This piece joins the pulling rod of a rivet nut tool to its exchangeable mandrels. Heights are from the lower end face of the nose it slides in, tool open.

- Above: a rod with an M7 × 1 thread and a 5.5 mm dog point, 4 mm long, that ends 11 mm below this piece's top face. The joint is tightened once to 10 N·m. The top face is at 33.1 mm.
- While it is tightened, lever cheeks cover everything above 27.3 mm.
- Below: mandrels with an M6 tail 9 mm long, its first 1 mm unthreaded. Their hexagon must stand outside the nose for a spanner. Unscrewing from a set insert must not loosen them.
- The nose's bore is 9.2 mm from 12.5 to 20 mm, then 10.5 mm. Below 12.5 mm it is wider and takes a screwed-in nosepiece, whose 9 mm pocket surrounds this piece up to 7.5 mm and whose bore centres the mandrel. The piece rises 5.9 mm, and its upper end wanders up to 0.4 mm sideways.
- Pull is 9 kN. 50,000 a year.

Its length follows from its ends: the top at 33.1 mm, the bottom only 0.5 mm inside the nose, so that 3 mm of the mandrel's 3.5 mm hexagon stays outside. That makes 32.6 mm.

The lower part is 8.4 mm across, leaving 0.4 mm a side in the guide and 0.3 mm in the nosepiece's pocket, where the piece wanders less. The upper 11.5 mm is a 9 mm hexagon, so about 5.7 mm of it shows below the lever's cheeks for a wrench. Its corners are rounded to 9.7 mm to clear the 10.5 mm bore, and a short cone leads into the round part.

The rod's hole has a flat floor at 11 mm for the dog point. The lower thread is M6 left-hand, so backing out of an insert tightens the mandrel. A 6.2 mm mouth clears the tail's unthreaded start. The thinnest loaded ring, around the M6, is about 27 mm², or 330 MPa. I use 42CrMo4 at 40 HRC, headed, then drilled and tapped, and blackened.

The model, in CadQuery:

```python
"""Socket. Tapped left-hand below, so that backing out of an insert tightens the mandrel.

Z = 0 is its top face, 33.1 mm above the nose's lower end face; Z points up.
"""

from math import cos, radians, tan
import cadquery as cq

OPEN = 30  # swing of the lever
ARM = 11  # pivot to rod
BREAK = 0.3
BODY_PIVOT = 18.5
NOSE_L = 24
TRUNNION_D = 11.5
SEAT_H = 4.5
JOURNAL_D = 7
ROD_THREAD_L = 7
DOG_L = 4
END_FLOAT = 0.7
SOCKET_AF, SOCKET_HEX_H, CORNER_D, CONE_L, SOCKET_D = 9, 11.5, 9.7, 1, 8.4  # a spanner takes the hexagon below the lever's cheeks; round corners clear the nose's bore
SOCKET_Z, MOUTH_D, MOUTH_L, TAPPED_L = 0.5, 6.2, 1.7, 12  # it ends just inside the nose; its own mouth clears the run-out of a mandrel's thread
TAIL_D = 6
PIVOT_Z = NOSE_L + BODY_PIVOT
RISE = ARM * tan(radians(OPEN / 2))  # half the stroke
TRUNNION_Z = PIVOT_Z - RISE
JOURNAL_L = SEAT_H + TRUNNION_D / 2 + END_FLOAT
SOCKET_TOP = TRUNNION_Z + SEAT_H - JOURNAL_L
SOCKET_L = SOCKET_TOP - SOCKET_Z
FLOOR_DEPTH = ROD_THREAD_L + DOG_L  # of the socket's hole for the rod
ROD_TAPPED_L = FLOOR_DEPTH - 1.5


hexagon = cq.Workplane("XY").polygon(6, SOCKET_AF / cos(radians(30))).extrude(-SOCKET_L)

socket = (
    cq.Workplane("XZ")
    .polyline([
        (0, 0),
        (CORNER_D / 2, 0),
        (CORNER_D / 2, -SOCKET_HEX_H),
        (SOCKET_D / 2, -SOCKET_HEX_H - CONE_L),
        (SOCKET_D / 2, -SOCKET_L + BREAK),
        (SOCKET_D / 2 - BREAK, -SOCKET_L),
        (0, -SOCKET_L),
    ])
    .close()
    .revolve(360, (0, 0, 0), (0, 1, 0))
    .intersect(hexagon)
)
socket = socket.faces(">Z").workplane().cboreHole(JOURNAL_D - 1, JOURNAL_D, ROD_TAPPED_L, FLOOR_DEPTH)
socket = socket.faces("<Z").workplane().cboreHole(TAIL_D - 1, TAIL_D, TAPPED_L, TAPPED_L + 2)
socket = socket.faces("<Z").workplane().hole(MOUTH_D, MOUTH_L)

result = socket
```
